A 9 kg battery drawer slides out of the robot's side. It must stop by itself after about 175 mm, so that nobody drops the pack. It must come free when the user lifts its front a little, and go back in without a hand on the catch.

Take the drawer's underside and the line of its two rear battery screws as datum. These M4 screws are 72 mm apart and can hold your part against the underside. With the drawer shut, the inner face of the hatch's sill is 215 mm outward of that line. The sill's top is 4 mm below the datum, and the chassis floor 12 mm below. The drawer's guides leave 104 mm between them.

Expect a 200 N tug against the stop, and damp. One per robot, 100 a year.

The stop must yield one way and hold the other, which a sloping spring tongue does without a pivot. It is 0.6 mm stainless 301, laser cut and bent once.

A root 16 × 88 mm lies under the two screws. From it a tongue 50 mm wide slopes down to a tip 40 mm outward of them, so the tip meets the sill after 215 - 40 = 175 mm. The tip hangs 6.6 mm below the datum, 2.6 mm of it behind the sill, and still clears the floor by more than 5 mm.

Going in, the sill presses the slope up by 2.6 mm. Over the 27 mm tongue that is 3 × 190,000 × 2.6 × 0.6 / (2 × 27²) = 610 MPa, which hard 301 stands. Going out, a 200 N tug acts 6 mm below the bend and gives 1200 N mm / 3 mm³ = 400 MPa. It turns the tip further down behind the sill, so the tongue cannot ride over it.

CAD program (FreeCAD, mm):

```python
"""Drawer catch. A sprung tongue under the pack's rear screws: it ducks over the sill on the way in.
x runs outward from the line of the screws; z = 0 is the root's lower face, so the drawer's underside lies at z = 0.6."""

import FreeCAD as App
import Part
from FreeCAD import Vector

STRIP = 0.6  # stainless spring strip
CLEAR = {1.6: 1.8, 3: 3.4, 4: 4.5, 5: 5.5, 6: 6.6, 8: 9}
CATCH_W, CATCH_ROOT, CATCH_L, CATCH_DROP = 50, 16, 27, 6  # the catch meets the sill after 175 of travel; lifting the handle frees it
BATTERY_BOLTS = [(x, s * 36) for x in (-80, 100) for s in (1, -1)]


def folded(line, thickness, radius):
    """The section of a sheet bent down once, in the XZ plane: one face follows line, the metal lies to its left."""
    start, corner, end = [Vector(x, 0, z) for x, z in line]
    ways = [(corner - start).normalize(), (end - corner).normalize()]
    a, b = [Vector(-w.z, 0, w.x) for w in ways]
    middle = (a + b).normalize()
    centre = corner - (a + b) * (radius / (1 + a.dot(b)))
    inner = [centre + d * radius for d in (a, middle, b)]
    outer = [centre + d * (radius + thickness) for d in (a, middle, b)]
    start_top, end_top = start + a * thickness, end + b * thickness
    edges = [
        Part.LineSegment(start, inner[0]).toShape(),
        Part.Arc(*inner).toShape(),
        Part.LineSegment(inner[2], end).toShape(),
        Part.LineSegment(end, end_top).toShape(),
        Part.LineSegment(end_top, outer[2]).toShape(),
        Part.Arc(*outer[::-1]).toShape(),
        Part.LineSegment(outer[0], start_top).toShape(),
        Part.LineSegment(start_top, start).toShape(),
    ]
    return Part.Face(Part.Wire(edges))


def drill(shape, places, diameter, depth):
    for place in places:
        shape = shape.cut(Part.makeCylinder(diameter / 2, depth, Vector(*place), Vector(0, 0, -1)))
    return shape


def pad(width, length, radius, z):
    """A rounded rectangle, extruded from and to along z."""
    height = abs(z[1] - z[0])
    box = Part.makeBox(width, length, height, Vector(-width / 2, -length / 2, min(z)))
    return box.makeFillet(radius, [e for e in box.Edges if e.BoundBox.ZLength > height / 2])


bolt, knee = BATTERY_BOLTS[0][1], CATCH_ROOT / 2 + 5
root = pad(CATCH_ROOT, 2 * bolt + CATCH_ROOT, 3, (0, STRIP))
section = folded([(0, 0), (knee, 0), (knee + CATCH_L, -CATCH_DROP)], STRIP, 5 * STRIP)
tongue = section.translated(Vector(0, -CATCH_W / 2, 0)).extrude(Vector(0, CATCH_W, 0))
catch = root.fuse(tongue).removeSplitter()
catch = drill(catch, [(0, s * bolt, STRIP) for s in (1, -1)], CLEAR[4], STRIP)

result = catch
Part.show(result)
```
